- Front shell of a drone's camera ball. It holds two cameras and their windows.
- Datum: ball centre, x forward, y left, z up.
- Yoke: leaves room for a ball of 58.5 radius, 78 wide between the cheeks.
- Rear shell: meets this one at x 22, outer radius 57, flat sides at y ±38, 1.5 wall. Two 2.2 tapping screws come from behind at y 22, z 32 and y -22, z -32.
- Cameras look along x, with flanges at x 22. Daylight: y -9, z 20, lens 22, screws 36 apart. Spectral: y 4, z -21, lens 20, screws 32 apart.
- Windows: two glass discs, 37 × 2, bonded in ahead of the lenses.
- Cameras weigh 130 g; about 12 N in a hard landing.
- Dust and damp outside.
- 60 a year.

The cameras have to stay in line with their windows, so both are fixed to this one shell, and stay in line when the rear shell is taken off. Sintered PA12 makes the 1.5 mm sphere with all its seats at once.

Each window lies in a 37.3 mm seat with a 2 mm ledge behind it for the glue, which leaves 33 mm clear. A flat disc can't follow a sphere, so the ball is faced flat round each one and the glass ends flush. The seats point 22° up and 21° down, each 11° to its side, and so follow the ball's surface. The glass is therefore tilted to the lenses, and its reflections have to be tested.

Six 6 mm bosses with 1.7 mm pilot holes take the tapping screws: four for the cameras and two for the rear shell. Lips at top and bottom, 1.4 mm thick and 2 mm deep, slip inside the rear shell and line up the seam. They don't seal it: a dry seam lets in dust and damp, above all along the flat sides, which have no lip at all. So a 1 mm bead of neutral-cure silicone goes all round the rear shell's 1.5 mm edge before the two are screwed together, and is cut and renewed whenever the ball is opened. What squeezes out is wiped off flush, since the yoke's cheeks are only 1 mm from the flat sides. The rear shell's two screws come through from outside, within that bead, so each gets a dab of the same silicone under its head every time.

The model, in build123d:

```python
"""Ball front."""

import math
from collections import namedtuple
from build123d import *

PRINT_BOND = 0.15
PLAY = 0.3
PILOT = 1.7
BALL_R = 57
BALL_HALF = 38
BALL_SEAM = 22
BALL_WALL = 1.5
WINDOW_D, WINDOW_T, WINDOW_WAYS = 37, 2, ((22, -11), (-21, 11))  # elevation and bearing of each window
Camera = namedtuple("Camera", "side length lens_d lens_l y z")
DAY_CAMERA, SPECTRAL_CAMERA = Camera(28, 48, 22, 16, -9, 20), Camera(24, 34, 20, 15, 4, -21)
BALL_SCREWS = ((22, 32), (-22, -32))
UP = (Align.CENTER, Align.CENTER, Align.MIN)
CUT, KEEP = Mode.SUBTRACT, Mode.INTERSECT


def block(x0, x1, y0, y1, z0, z1):
    return Solid.make_box(abs(x1 - x0), abs(y1 - y0), abs(z1 - z0), Plane((min(x0, x1), min(y0, y1), min(z0, z1))))


def peg(place, d, z0, z1):
    """A cylinder along the z axis of a place."""
    return place * Solid.make_cylinder(d / 2, z1 - z0, Plane.XY.offset(z0))


SPIN = lambda angle: Rot(0, 0, angle)
FORWARD = Rot(0, 90, 0)
AFT = Rot(0, -90, 0)
WINDOW_FACE = math.sqrt(BALL_R ** 2 - (WINDOW_D / 2 + 1) ** 2)
WINDOWS = [SPIN(bearing) * Rot(0, 90 - elevation, 0) * Pos(0, 0, WINDOW_FACE - WINDOW_T) for elevation, bearing in WINDOW_WAYS]


def ball_form(inset=0.0):
    return Solid.make_sphere(BALL_R - inset, Plane.XZ.rotated((0, 180, 0))) & block(-70, 70, inset - BALL_HALF, BALL_HALF - inset, -70, 70)


def ball_screws():
    return [Pos(BALL_SEAM, y, z) * AFT for y, z in BALL_SCREWS]


def camera_screws(camera):
    return [Pos(BALL_SEAM, camera.y + side * (camera.side / 2 + 4), camera.z) * AFT for side in (1, -1)]


cameras = (DAY_CAMERA, SPECTRAL_CAMERA)
screws = ball_screws() + [at for camera in cameras for at in camera_screws(camera)]
rim = math.sqrt((BALL_R - BALL_WALL) ** 2 - BALL_SEAM ** 2) - 0.2
with BuildPart() as room:
    add(ball_form(BALL_WALL))
    split(bisect_by=Plane.YZ.offset(BALL_SEAM + 2))
    add([peg(at, WINDOW_D + 3, -2, 10) for at in WINDOWS] + [peg(at, 6, -7.5, 0) for at in screws], mode=CUT)
with BuildPart() as front:
    add(ball_form())
    split(bisect_by=Plane.YZ.offset(BALL_SEAM))
    add(room.part, mode=CUT)
    with BuildSketch(Plane.YZ.offset(BALL_SEAM)):  # locating lips; a bead of silicone seals the seam
        Circle(rim)
        Circle(rim - 1.4, mode=CUT)
        Rectangle(50, 120, mode=KEEP)
    extrude(amount=-2)
    with Locations(*WINDOWS):
        Cylinder(WINDOW_D / 2 + PRINT_BOND, 10, align=UP, mode=CUT)
        Cylinder(WINDOW_D / 2 - 2, 6, mode=CUT)
    add([peg(at, WINDOW_D + 6, WINDOW_T, 10) for at in WINDOWS], mode=CUT)
    add([peg(Pos(BALL_SEAM, camera.y, camera.z) * FORWARD, camera.lens_d + PLAY, -1, 3) for camera in cameras], mode=CUT)
    add([peg(at, PILOT, -6.5, 1) for at in screws], mode=CUT)

result = front.part
```
